This arm carries the right front motor of a small folding quadcopter, and its landing leg. Take the hinge axis and the ledge under the hinge as datum, with the arm folded back.

The hinge slot is 9.5 mm high. A post comes up through the ledge, 6.4 mm across to 1.85 mm and 3.8 mm above that. On it sit a 6.4 mm follower with two lugs (3.95 mm radius, 1.3 mm wide, on a line that runs back and outward at 31.5 degrees to the arm), which you must keep from turning, and a 20 N spring under a ring that ends at 8.44 mm. The arm swings 117 degrees, from a pad 4.8 mm inward of the axis to a wall 5.3 mm from it.

The motor seat is 68.6 mm back, 2.5 mm outward and 5.65 mm up, leaning 4.2 degrees forward and 3.2 inward. The base is 13.8 mm across, with three M1.6 screws at 5.2 mm radius, 90 degrees apart; the shaft, with a 4 mm clip on it, ends 1.25 mm under the seat, and the 18.5 mm bell starts 5.5 mm up. Ground is 32 mm below the ledge. The leg holds a 25 x 4.4 mm antenna.

Thrust reaches 1.4 N. Four leads pass inside. One million a year.

Hinge, motor seat and leg have to keep their places to each other, so they are one moulding in 30 % glass-filled nylon. Full thrust gives 1.4 N x 68.6 mm = 96 N mm at the hinge.

The beam is a channel, open on the inner side. The leads are laid in from there, and a slide forms it. Two ribs stand under its cover.

The knuckle has a 6.6 mm bore for the post and the follower, with two slots for the lugs. The bore ends just above the ring, so the arm itself backs the spring. About 1 mm of wall remains over it, with a 4.0 mm hole for the post's pin.

The motor stands on a 1 mm web in a cup of 10 mm radius. The cup's rim ends 0.5 mm below the bell. A recess under the web takes a cap over the screws.

The leg runs down from the cup's far side. Its antenna hollow opens forward and flares by 16.5 degrees, so that it draws along the arm.

The model, in CadQuery:

```python
"""Right front arm, folded back. The hinge's axis is z, and the ledge lies at z = 35.15.
It is drawn as the left arm, with x to the rear and -y outward, and mirrored at the end."""

import math
import cadquery as cq


def tan(degrees):
    return math.tan(math.radians(degrees))


def polar(radius, degrees):
    return radius * math.cos(math.radians(degrees)), radius * math.sin(math.radians(degrees))


XY, YZ, XZ = cq.Plane.named("XY"), cq.Plane.named("YZ"), cq.Plane.named("XZ")
WALL, THIN = 1.0, 0.9  # the arm's walls; the cover over the beam
DRAFT = 1.0
GLUE = 0.03
GATE_RELIEF = (2.4, 0.7)  # room for what is left of a gate: half width, depth
FRONT_OPEN = 117
KNUCKLE_R, FRONT_INNER = 5.3, 4.8
JOURNAL_D, STEM_D, PLAY = 6.4, 3.8, 0.2
CUP_RIM, CUP_WEB, CUP_END, CUP_POCKET_R, CAP_R = 5.0, -1.0, -2.6, 8.5, 8.3
MOTOR_SCREW_R = 5.2
MOTOR_THREAD = 1.6
FRONT_BEAM = [(-7, -5.3, 35.4, 45.9, 47.5), (10, -5.3, 35.4, 45.9, 47.5), (30, -5.3, 36.7, 46.2, 47.6), (50, -5.4, 38.2, 46.5, 47.6),
              (55, -6.1, 38.4, 46.5, 47.5), (58, -7.2, 38.3, 46.5, 47.4), (61, -9, 38.2, 46.4, 47.3), (64, -10.3, 38.2, 46.3, 47.2)]
FRONT_MID, KNUCKLE_TOP, CAM_Z = 40.0, 44.6, 37.0
FRONT_CUP, FRONT_CUP_R, FRONT_SEAT_Z, FRONT_LEAN = (68.6, -2.5), 10.0, 40.8, (4.2, 3.2)
FRONT_CHANNEL = [(4.9, 36.4, 43.5, 43.6), (16, 36.7, 43.5, 43.6), (20, 37.05, 43.5, 43.7), (25.5, 37.5, 45.1, 46.4), (52, 39.4, 45.5, 46.4), (57.6, 39.9, 43.6, 44.2), (61.5, 40.4, 43.4, 43.8)]  # x, floor, ceiling deep in and at the mouth
FRONT_RIBS = (28, 45)
LEG_TURN = -15
LEG = [(3, 4.6, 8.55, 4.3), (35.2, 7.75, 12.95, 4.82), (FRONT_MID, 8.2, 13.6, 4.9), (46, 8.2, 13.3, 4.7)]  # z, front, back, half width
GUSSET = (4.65, 37.7)  # under the cup, over the leaning leg: front, z
LEG_TOP, LEG_RECESS, LEG_BLEND = [(8.4, 47), (15, 41.6)], 0.5, 5  # the leg's sloping top: x, z; the depth of its recess; the radius to the cup
CAP_FLAT, LEG_DRAW = 4.2, 16.5  # the leg's hollow flares, so that it draws along the arm
FOLLOWER_H = 1.2
FOLLOWER_LUG = (3.95, 1.3)
CAM_LIFT = 0.6
CAM_FLANK = 35
FRONT_SPRING = (5.5, 0.7, 4.85, 7.1)
FRONT_OVERRUN = 7
FRONT_LIFT = round(JOURNAL_D / 2 * math.sin(math.radians(FRONT_OVERRUN)) * tan(CAM_FLANK), 2) + 0.02
RETAINER = (6.4, 0.25)


def both(half):
    """A symmetric outline from its half at +y."""
    return [*half, *((p[0], -p[1], *p[2:]) for p in reversed(half) if p[1])]


def rect(x0, x1, y0, y1, radius=0):
    return [(x0, y0, radius), (x1, y0, radius), (x1, y1, radius), (x0, y1, radius)]


def inset(points, by):
    """The outline through (x, y, radius) corners, moved inward."""
    spots = [cq.Vector(*p[:2]) for p in points]
    hand = math.copysign(1, sum(a.cross(b).z for a, b in zip(spots, spots[1:] + spots[:1])))
    moved = []
    for k, (p, spot) in enumerate(zip(points, spots)):
        come, go = (spot - spots[k - 1]).normalized(), (spots[(k + 1) % len(spots)] - spot).normalized()
        a, b = cq.Vector(-come.y, come.x) * hand, cq.Vector(-go.y, go.x) * hand
        to = spot + (a + b) * (by / (1 + a.dot(b)))
        radius = max(p[2] - by * math.copysign(1, come.cross(go).z * hand), 0.15) if p[2:] and p[2] else 0
        moved.append((to.x, to.y, radius))
    return moved


def outline(points, z=0, on=XY):
    """A closed wire through (x, y, radius) corners, at height z over a plane."""
    spots = [on.toWorldCoords((p[0], p[1], z)) for p in points]
    corners = []
    for k, (p, spot) in enumerate(zip(points, spots)):
        if p[2:] and p[2]:
            back, ahead = (spots[k - 1] - spot).normalized(), (spots[(k + 1) % len(spots)] - spot).normalized()
            half = math.acos(back.dot(ahead)) / 2
            reach = p[2] / math.tan(half)
            corners.append([spot + back * reach, spot + (back + ahead).normalized() * (p[2] * (1 / math.sin(half) - 1)), spot + ahead * reach])
        else:
            corners.append([spot])
    edges = []
    for corner, following in zip(corners, corners[1:] + corners[:1]):
        if len(corner) == 3:
            edges.append(cq.Edge.makeThreePointArc(*corner))
        if (corner[-1] - following[0]).Length > 1e-6:
            edges.append(cq.Edge.makeLine(corner[-1], following[0]))
    return cq.Wire.assembleEdges(edges)


def stack(levels, on=XY):
    """A ruled solid through (z, outline) levels."""
    return cq.Solid.makeLoft([outline(points, z, on) for z, points in levels], True)


def prism(points, z0, z1, draft=0, on=XY):
    """The outline at z0, drawn to z1 and narrowing by the draft."""
    if not draft:
        return cq.Solid.extrudeLinear(outline(points, z0, on), [], on.zDir * (z1 - z0))
    return stack([(z0, points), (z1, inset(points, abs(z1 - z0) * tan(draft)))], on)


def across(profile, half=45):
    """A side profile (x, z), drawn to both sides along y."""
    return prism(profile, -half, half, on=XZ)


def block(x0, x1, y0, y1, z0, z1):
    return prism(rect(x0, x1, y0, y1), z0, z1)


def turned(profile, at=(0, 0), on=XY):
    """A (radius, z, corner radius) profile, revolved about a plane's normal."""
    centre = on.toWorldCoords((at[0], at[1], 0))
    side = cq.Plane(centre, on.xDir, on.yDir * -1)
    return cq.Solid.revolve(outline(profile, on=side), [], 360, centre, centre + on.zDir)


def post(at, d, z0, z1, draft=0, on=XY):
    """A round boss or hole, d across at z0 and narrowing toward z1."""
    return turned([(0, z0), (d / 2, z0), (d / 2 - abs(z1 - z0) * tan(draft), z1), (0, z1)], at, on)


def group(*bodies):
    """Several bodies on one workplane, to be joined or cut together."""
    return cq.Workplane("XY").newObject(bodies)


def even(rows, count):
    """Rows at even steps, on curves that pass through the given ones and never overshoot them."""
    steps = [math.hypot(b[0] - a[0], max(abs(v - u) for u, v in zip(a[1:], b[1:]))) for a, b in zip(rows, rows[1:])]
    rates = [[(v - u) / h for u, v in zip(a, b)] for a, b, h in zip(rows, rows[1:], steps)]
    slopes = [rates[0], *([2 * p * q / (p + q) if p * q > 0 else 0 for p, q in zip(a, b)] for a, b in zip(rates, rates[1:])), rates[-1]]
    out = []
    for i in range(count):
        s, k = i * sum(steps) / (count - 1), 0
        while k < len(steps) - 1 and s > steps[k]:
            s, k = s - steps[k], k + 1
        t, h = s / steps[k], steps[k]
        out.append([(1 + 2 * t) * (1 - t) ** 2 * a + t * (1 - t) ** 2 * h * p + t * t * (3 - 2 * t) * b + t * t * (t - 1) * h * q
                    for a, b, p, q in zip(rows[k], rows[k + 1], slopes[k], slopes[k + 1])])
    return out


def lug_slots(z0, z1, play=0.1, reach=0.15, turn=0):
    """The way of the cam follower's two lugs."""
    r, half = FOLLOWER_LUG[0] + reach, (FOLLOWER_LUG[1] + play) / 2
    return block(-half, half, -r, r, z0, z1).rotate(cq.Vector(0, 0, 0), cq.Vector(0, 0, 1), turn)


FRONT_SEAT = cq.Plane(
    cq.Location((*FRONT_CUP, FRONT_SEAT_Z))
    * cq.Location((0, 0, 0), (1, 0, 0), -FRONT_LEAN[1])
    * cq.Location((0, 0, 0), (0, 1, 0), -FRONT_LEAN[0])
    * cq.Location((0, 0, 0), (0, 0, 1), LEG_TURN)
)
LEG_PLANE = cq.Plane((*FRONT_CUP, 0), (*polar(1, LEG_TURN), 0), (0, 0, 1))
LEG_PLACE = cq.Location(LEG_PLANE)
MOTOR_SCREWS = [polar(MOTOR_SCREW_R, 90 * k) for k in (1, 2, 3)]  # clear of the leg, and they clock the motor


def beam_section(inner, outer, bottom, top_outer, top_inner, mid, radius):
    """Flat on the inner side, where the cover lies, and drafted both ways from mid on the outer."""
    lean = tan(2.5)
    return [(inner, bottom, 0.5), (outer + (mid - bottom) * lean, bottom, radius * 0.55), (outer, mid, 8), (outer + (top_outer - mid) * lean, top_outer, radius), (inner, top_inner, 0.6)]


def cup_pockets(seat, flat):
    """Motor pocket, screw holes and the cap's recess."""
    cap = post((0, 0), 2 * CAP_R + 0.35, CUP_END - 1, CUP_WEB, 6, seat)
    cap = cap.intersect(prism(rect(-12, flat + 0.2, -12, 12), CUP_END - 1, CUP_WEB, 6, seat))
    return [post((0, 0), 4.7, CUP_WEB - 0.1, 0.2, -6, seat), turned([(0, 0), (CUP_POCKET_R - 0.55, 0, 0.3), (CUP_POCKET_R + 0.05, CUP_RIM + 0.5), (0, CUP_RIM + 0.5)], on=seat), cap,
            *(post(at, MOTOR_THREAD + 0.1, CUP_WEB - 0.1, 0.2, -6, seat) for at in MOTOR_SCREWS)]


def leg_section(front, back, half):
    return [(front, -half, 0.5), (back - 0.4, -half, 1.6), (back + 0.3, 0, 9), (back - 0.4, half, 1.6), (front, half, 0.5)]


def channel(deep, mouth, y_deep, y_mouth):
    """The hollow of an arm, open on its inner side, from its side profiles."""
    return stack([(-y_deep, inset(deep, 0.8)), (-y_deep - 1.1, deep), (-y_mouth, mouth)], XZ)


def front_profile(y):
    """Side profile of the front arm's hollow at that depth."""
    part = (y - (WALL - KNUCKLE_R + 1.15)) / (FRONT_INNER - (WALL - KNUCKLE_R + 1.15))
    rows = [(x + 0.15 * (1 - part) * ((k == 0) - (k == len(FRONT_CHANNEL) - 1)), floor + 0.1 * (1 - part), back + (mouth - back) * part) for k, (x, floor, back, mouth) in enumerate(FRONT_CHANNEL)]
    return [*((x, floor) for x, floor, _ in rows), *((x, top) for x, _, top in reversed(rows))]


def front_channel():
    return channel(front_profile(WALL - KNUCKLE_R + 1.15), front_profile(FRONT_INNER + 0.5), WALL + 0.05 - KNUCKLE_R, FRONT_INNER + 0.5)


def leg_channel():
    """The leg's hollow for the antenna, open to the front."""
    section = lambda front, back, half: both([(front - 1, half - 0.9 + tan(LEG_DRAW)), (back - 1.3, half - 0.9 - (back - 1.3 - front) * tan(LEG_DRAW), 0.4)])
    hollow = stack([(z, section(*row)) for z, *row in LEG[:2]], LEG_PLANE)
    return hollow.intersect(prism(rect(-9, 9, LEG[0][0] + 1.1, LEG[1][0] - 0.05), 4, 15, DRAFT, YZ).moved(LEG_PLACE))


def leg_well():
    return prism(rect(9.6, 11.4, -2.5, 2.5, 0.85), LEG[1][0] - 0.9, 47, -DRAFT, LEG_PLANE)


def leg_blend():
    """Where the leg's sides run into the cup."""
    plan = both([(5.9, 8.05), (9.75, LEG[2][3] - 0.02, LEG_BLEND), (11.7, LEG[2][3] - 0.02)])
    blend = stack([(z, inset(plan, abs(z - FRONT_MID) * tan(2))) for z in (37, FRONT_MID, 47)], LEG_PLANE)
    return blend.intersect(post((0, 0), 30, CUP_END + 0.35, CUP_RIM + 1, on=FRONT_SEAT))


def over_leg(drop=0.0):
    (x0, z0), (x1, z1) = LEG_TOP
    return across([(x0, z0 - drop), (x1, z1 - drop), (x1, 48), (x0, 48)], 7).moved(LEG_PLACE)


def make_front_arm_left():
    ceiling = CAM_Z + FRONT_LIFT + FOLLOWER_H + FRONT_SPRING[2] + RETAINER[1] + 0.02  # backs the ring over the spring

    # beam, with the knuckle at its root
    beam = cq.Solid.makeLoft([outline(beam_section(FRONT_INNER, *row[1:], FRONT_MID, 2.2), row[0], YZ) for row in even(FRONT_BEAM, 26)])
    knuckle = [(0, 30), (KNUCKLE_R - 0.3, 30), (KNUCKLE_R - 0.1, FRONT_MID), (KNUCKLE_R - 0.3, 50), (0, 50)]
    arm = (
        cq.Workplane(obj=beam)
        .cut(block(-9, 0, -8, 8, 31, 49).cut(turned(knuckle, (0, -0.25))))
        .cut(prism([(-12, -7), (8.3, -7), (21, 6.5), (-12, 6.5)], KNUCKLE_TOP, 49, -14))
    )

    # motor cup and leg
    cup = turned([(0, 34), (FRONT_CUP_R - 0.15, 34), (FRONT_CUP_R, FRONT_MID), (FRONT_CUP_R - 0.2, 49), (0, 49)], FRONT_CUP)
    cup = cup.intersect(post((0, 0), 30, CUP_END, CUP_RIM + 1, on=FRONT_SEAT))
    cup = cq.Workplane(obj=cup).edges("<Z").fillet(0.6)
    leg = stack([(z, leg_section(*row)) for z, *row in LEG], LEG_PLANE)
    leg = cq.Workplane(obj=leg).edges("<Z").fillet(0.45)
    (front, z), (z1, front1, _, half) = GUSSET, LEG[1]
    gusset = across([(front - 0.03, 39.6), (front, z), (front1 + 0.25, z - 0.1, 1.8), (front1 + 0.03, z1 + 0.2), (9, z1 + 0.2), (9, 39.6)], half - 0.1)
    arm = (
        arm.union(cup)
        .union(group(leg.val(), leg_blend()))
        .union(gusset.moved(LEG_PLACE))
        .cut(turned([(0, CUP_RIM), (10.6, CUP_RIM, 3), (15, CUP_RIM + 4), (0, CUP_RIM + 4)], on=FRONT_SEAT))
        .cut(over_leg())
        .cut(over_leg(LEG_RECESS).intersect(prism(rect(9.5, 12.5, -3.5, 3.5, 1.3), 42, 48, -DRAFT, LEG_PLANE)))
    )

    # hollows
    ribs = [prism(rect(x - 0.55, x + 0.55, 35.3 + x * 0.07, 40.8), KNUCKLE_R - 0.7, THIN + GLUE - FRONT_INNER, DRAFT / 2, XZ) for x in FRONT_RIBS]
    journal = turned([(0, 35), (JOURNAL_D / 2 + 0.4, 35), (JOURNAL_D / 2 + PLAY / 2, 35.7), (JOURNAL_D / 2 + PLAY / 2, ceiling), (0, ceiling)])
    slots = lug_slots(35, CAM_Z + CAM_LIFT + FOLLOWER_H + GATE_RELIEF[1], turn=FRONT_OPEN / 2)
    lead_in = prism(rect(-1.1, 1.1, -4.4, 4.4), 35.2, 35.9, 30).rotate(cq.Vector(0, 0, 0), cq.Vector(0, 0, 1), FRONT_OPEN / 2)
    return (
        arm.cut(group(*cup_pockets(FRONT_SEAT, CAP_FLAT)))
        .cut(group(front_channel(), leg_channel()))
        .cut(group(leg_well(), prism(rect(7, 10.5, -0.65, 0.65), 43.4, 47, -DRAFT, LEG_PLANE)))
        .union(group(*ribs))
        .cut(group(journal, post((0, 0), STEM_D + PLAY, CAM_Z, 46)))
        .cut(group(slots, lead_in))
    )


result = make_front_arm_left().mirror("XZ")
```
